- The rotating cover over a robot arm's turntable. It shields the gap between hub and drum, carries a sealing ring underneath and holds one cable clip.
- Datum: the hub's flange, 140 mm across. A boss of 99.9 mm rises from its middle, and the arm's foot sits on that boss at +20 mm, overhanging it.
- Hub threads: twelve M5 on a 126 mm circle, for socket-head screws with 5 mm heads.
- Fixed drum: 176 mm outside, rim 1 mm below the datum.
- Sealing ring, hung from this part: twelve M4 threads on a 156 mm circle, 10 mm deep.
- Load: a cable's tug, under 50 N, and knocks. The arm's weight passes through the boss.
- In the open, visible, handled. One a year.

Height is the tight dimension. The arm's foot hangs 20 mm above the seat, and screw heads have to pass under it. At 12 mm thick with 5 mm heads, the ring leaves 3 mm free.

It is turned from 6061 and painted, with the bore masked. The 100 mm bore centres it on the boss with 0.05 mm to spare all round, which a coat of paint would fill. The outside is 176 mm, flush with the drum, so it covers the whole gap and overhangs the hub by 18 mm. At 12 mm thick that overhang takes knocks without bending down onto the rim 1 mm below.

Twelve 5.5 mm holes on the 126 mm circle hold it to the hub; one of these screws, a longer one, also takes the cable clip. Twelve countersunk M4 holes on the 156 mm circle carry the sealing ring, and an M4 x 20 screw reaches 8 mm into it. The upper outer edge has a 1 mm chamfer for the hands.

The part in FreeCAD (millimetres):

```python
"""Turntable ring."""

import math
import FreeCAD as App
import Part
from FreeCAD import Vector

DRUM_D = 176
RING_T = 12
RING_CAPS_R = 63
RING_FLUSH_R = 78
BOSS_D = 100
CLEAR = {3: 3.4, 4: 4.5, 5: 5.5, 6: 6.6, 8: 9}


def polar(r, degrees):
    return r * math.cos(math.radians(degrees)), r * math.sin(math.radians(degrees))


def circle_of(r, count, start=0):
    return [polar(r, start + 360 * k / count) for k in range(count)]


def turned(*profile):
    """Revolves corners (radius, z) about z; a third number chamfers that corner."""
    points = []
    for k, corner in enumerate(profile):
        p = Vector(corner[0], 0, corner[1])
        neighbours = (profile[k - 1], profile[(k + 1) % len(profile)])
        if len(corner) > 2:
            points += [p + (Vector(n[0], 0, n[1]) - p).normalize() * corner[2] for n in neighbours]
        else:
            points.append(p)
    face = Part.Face(Part.makePolygon(points + points[:1]))
    return face.revolve(Vector(0, 0, 0), Vector(0, 0, 1), 360)


def holes(body, z, points, d, depth):
    return body.cut([Part.makeCylinder(d / 2, depth, Vector(x, y, z - depth)) for x, y in points])


def countersunk(body, z, points, m, depth):
    body = holes(body, z, points, CLEAR[m], depth)
    sink = 1.12 * m
    return body.cut([Part.makeCone(0.2, sink + 0.2, sink, Vector(x, y, z - sink)) for x, y in points])


ring = turned((BOSS_D / 2, 0, 0.5), (DRUM_D / 2, 0, 0.5), (DRUM_D / 2, RING_T, 1), (BOSS_D / 2, RING_T, 0.5))
ring = holes(ring, RING_T, circle_of(RING_CAPS_R, 12, 15), CLEAR[5], RING_T)
ring = countersunk(ring, RING_T, circle_of(RING_FLUSH_R, 12), 4, RING_T)

result = ring
Part.show(result)
```
